A vibrating bowl throws wheels about inside a sheet steel hood. This part deadens the noise at the wall through which the wheels leave. All sizes count from the hood's front face and from the floor plate it stands on.

- The wall is 726 mm deep and 625 mm high inside.
- Its neighbours on the front and rear walls leave 22 to 708 mm free.
- The wall has an opening from 441 to 535 mm, open at the bottom and 452 mm high.
- A shaking trough passes through it, from 451 to 499 mm and 394 to 414 mm up.
- Screw tips stand 5.5 mm out of the wall at 433 and 543 mm, 33 and 333 mm up.
- The hood is lifted straight up, with this part in it, while the trough stays.

Make 40 a year.

Foam 20 mm thick covers most of the wall between its neighbours: 660 mm deep and 580 mm high. That leaves 13 mm to the linings at front and rear, and the lower edge stays 22 mm above the floor plate.

The slot follows the wall's opening and is open at the bottom, because the hood has to lift off over the trough. It is 130 mm wide and ends 470 mm up, which is 18 mm more than the steel opening at each side and at the top. The screw tips then stand in free air instead of pushing the foam off the wall, and the trough keeps 28 mm from it at the nearest side.

A laser cuts the outline in one pass, so no die is needed. The sheet is glued to the wall.

CAD program (build123d, mm):

```python
"""Outlet side lining."""

from build123d import *

RIGHT = Vector(1, 0, 0)
CUT = Mode.SUBTRACT
SHEET = 2


def pair(middle, offset):
    return middle - offset, middle + offset


class Block:
    """The room of a square piece: its lowest corner, which is its own origin, and its size."""

    def __init__(self, x, y, z, length, width, height):
        self.size, self.at = (length, width, height), Pos(x, y, z)
        self.x0, self.x, self.x1 = x, x + length / 2, x + length
        self.y0, self.y, self.y1 = y, y + width / 2, y + width
        self.z0, self.z, self.z1 = z, z + height / 2, z + height


TRACK_Y = 320
GATE_STROKE = 30
BELT_Y = TRACK_Y - GATE_STROKE  # the middle of the trough
HOOD = Block(-985, -185, 358, 710, 730, 627)
BAR_L = 660
SEAM, FOAM = 2, 20
WINDOW = Block(HOOD.x1 - SHEET, BELT_Y - 32, 722, SHEET, 90, 86)
WALL_LINING = (BAR_L, 580)
LINING_Z = HOOD.z0 + 22


def outline(points):
    """A sketch through points (x, y) or (x, y, corner radius)."""
    with BuildSketch() as sketch:
        with BuildLine():
            Polyline(*[p[:2] for p in points], close=True)
        make_face()
        for x, y, radius in (p for p in points if len(p) > 2):
            fillet(sketch.vertices().sort_by_distance((x, y))[0], radius)
    return sketch.sketch


def along_x(sketch, start, length, mode=Mode.ADD):
    extrude(Plane.YZ.offset(start) * sketch, amount=length, dir=RIGHT, mode=mode)


def rectangle(u0, u1, v0, v1, radius=0):
    return outline([(u, v, radius) if radius else (u, v) for u, v in ((u0, v0), (u1, v0), (u1, v1), (u0, v1))])


def outlet_slot(margin):
    return rectangle(*pair(WINDOW.y - HOOD.y0, WINDOW.size[1] / 2 + margin), -HOOD.size[2], WINDOW.z1 - HOOD.z0 + margin, 2 * SEAM)


cut_out = outlet_slot(FOAM)

with BuildPart() as p:
    along_x(rectangle(*pair(HOOD.size[1] / 2, BAR_L / 2), LINING_Z - HOOD.z0, LINING_Z - HOOD.z0 + WALL_LINING[1]), 0, FOAM)
    along_x(cut_out, 0, FOAM, CUT)

result = p.part
```
